A blow-moulded spray tank drains through its flat underside. This part gives the opening a threaded end for a removable cap with the pump's hose. Datum: the tank's outer face, distances measured downward.

- Tank wall: HDPE, 2.8 mm thick, with a 47.2 mm round hole; flat for at least 32 mm round the hole's centre
- Cap: skirt 22 mm deep from the neck's mouth; thread bore 48.6 mm, groove 53.6 mm, pitch 6 mm; it seals with foam on the mouth
- Permanent, leak-tight joint to the tank, with no loose seal
- Head of liquid: 0.02 bar; pulls from a 12 mm hose
- Pesticides and fertiliser
- Yearly need: 4,000

A thread blown together with the tank would be too uneven to seal against, so the neck is moulded separately. HDPE is the choice because it can be spun onto the tank and fuses with it.

A flange 62 mm across and 3 mm thick gives the weld a ring about 7 mm wide, which also resists the hose's pull. A 47 mm spigot centres the neck in the hole and ends flush with the inside of the wall.

The neck is 29 mm long. The cap's 22 mm skirt then stops 4 mm short of the flange, so the cap pulls up on its foam and not on the weld. The wall is about 3 mm and the bore 42 mm, with 0.6° of draft for the core.

The thread has two turns, 2.5 mm high, so it overlaps the cap's by about 2 mm. It is flattened on two opposite sides, where the mould parts, which keeps flash off the crests.

CAD program (build123d, mm):

```python
"""Outlet neck, drawn upside down: z = 0 is the mouth, which faces up here and down on the tank; the tank's outer face is at z = -29."""

from math import radians, tan
from build123d import *

DRAFT, RIB_DRAFT = 1, 0.6
TANK_WALL = 2.8
OUTLET_D = 48
NECK_L, NECK_WALL, NECK_FLANGE, NECK_SPIGOT_IN = 29, 3.2, (7, 3), 0.5  # moulded necks, spun onto the tank: flange width and height
NECK_PITCH, NECK_TURNS, NECK_BEAD, NECK_TIP, NECK_START, NECK_PLAY = 6, 2, 2.5, 1.5, 9, 0.3  # a canister's thread, which engages 2 mm or more


def outline(points, radius=0, plane=Plane.XY):
    with BuildSketch(plane) as sketch:
        Polygon(*points, align=None)
        if radius:
            fillet(sketch.vertices(), radius)
    return sketch.sketch


def taper(height, angle=DRAFT):
    return abs(height) * tan(radians(angle))


def neck_turn(d, grow=0):
    """One turn of a neck's thread, up from z = 0; grow widens it upward and outward into the cap's groove."""
    root, crest = d / 2 - 0.4, d / 2 + NECK_BEAD + grow
    low = taper(grow, 15) - NECK_TIP / 2
    high, flank = low + NECK_TIP + grow, taper(crest - root, 15)
    section = outline([(root, low - flank), (crest, low), (crest, high), (root, high + flank)], plane=Plane.XZ)
    return Rot(0, 0, 180) * Solid.sweep(section.face(), Edge.make_helix(NECK_PITCH, NECK_PITCH, d / 2), is_frenet=True)


d = OUTLET_D

r, bore, rim, foot = d / 2, d / 2 - NECK_WALL, d / 2 + NECK_FLANGE[0], NECK_FLANGE[1] - NECK_L
spigot, end = r - NECK_SPIGOT_IN, -NECK_L - TANK_WALL
with BuildPart() as neck:
    profile = [(bore + taper(end, RIB_DRAFT), 0), (bore, end), (spigot - 0.3, end), (spigot, -NECK_L), (rim, -NECK_L), (rim, foot - 0.3), (r, foot), (r, -0.4), (r - 0.4, 0)]
    revolve(outline(profile, plane=Plane.XZ), Axis.Z)
    turn = neck_turn(d) & Box(2 * d, d + 2 * NECK_PLAY, 4 * NECK_PITCH, mode=Mode.PRIVATE)  # flattened at the mould's parting
    with Locations(*((0, 0, -NECK_START - k * NECK_PITCH) for k in range(1, NECK_TURNS + 1))):
        add(turn)

result = neck.part
```
